On the free edge of a cabinet door, this part carries the pivot of a latch lever and the stop for its open position. Take the pivot as datum, x towards the cabinet frame and y up, in mm.

- Two M6 screws enter the door edge at (28, -24) and (28, -72). The latch must adjust by at least 0.8 each way along x.
- The lever turns on an M6 screw against a 24 diameter washer.
- Opened by 45°, clockwise in this view, the lever must stop against a 12 diameter sleeve on an M6 screw. The lever's stop edge, when closed, is the line y = -17 from x = 8 to 39.
- A fixed catch stands 5.5 off the door edge. It fills x above 21 from y -9 to 14, and x above 6 from y 20 up.
- Loads: 220 N latch pull; 150 N at the lever's end, 150 from the pivot, against the stop.

Both the pivot and the stop need threads, so I use 6 mm 304 plate: an M6 thread is then a full diameter deep. It is laser-cut, and the two M6 holes are drilled and tapped.

At 6 mm the plate is thicker than the gap to the catch, so its outline has to go round it. It is 24 mm wide at the pivot, just enough to back the washer, and widens towards the frame only from 14 mm below the pivot, 5 mm clear of the catch.

The stop touches the lever 36 mm along its edge, near the far end, because a longer arm means less force: 150 × 150 / 36 = 625 N. With the lever at 45° that puts the hole at (9.2, -41.7).

The door screws pass through short slots that give 1 mm of adjustment each way. Friction must hold them there, so they need tightening to a set torque.

The model, in OpenSCAD:

```openscad
// Latch plate, with the pivot at the origin. The outline is drawn in the brief's x and y, which end up along Y and Z.
// SCREW_Y and PIVOT_Y lie along the brief's x, measured from the face of the cabinet frame.

$fn = 96;

CLEAR_6 = 6.6;  // clearance hole for M6
SCREW_Y = -18;
LATCH_PITCH = 48;
PIVOT_Y = -46;
THROW = 45;
HOOK_DROP = 17;
LATCH_PLATE_T = 6;
STOP_D = 12;
PLATE_DOWN = 48;

function pair(pitch) = [-pitch / 2, pitch / 2];

function turn(p, a) = [p.x * cos(a) - p.y * sin(a), p.x * sin(a) + p.y * cos(a)];

STOP = turn([36, -HOOK_DROP - STOP_D / 2], -THROW);  // the hook's lower edge meets the stop sleeve here

module slot(pitch, d) {
    hull()
        for (x = pair(pitch))
            translate([x, 0]) circle(d = d);
}

module fillet(r) {
    offset(r = r) offset(delta = -r)  // outer corners
        offset(r = -r) offset(delta = r)  // inner corner
            children();
}

module outline() {
    difference() {
        fillet(5)
            polygon([[12, 12], [-12, 12], [-12, -20], [14, -82], [38, -82], [38, -14], [12, -14]]);
        for (z = pair(LATCH_PITCH))
            translate([SCREW_Y - PIVOT_Y, z - PLATE_DOWN])
                slot(2, CLEAR_6);  // to set the gasket's squeeze
        for (p = [[0, 0], STOP])
            translate(p) circle(3);
    }
}

rotate([90, 0, 90])
    linear_extrude(LATCH_PLATE_T, center = true)
        outline();
```
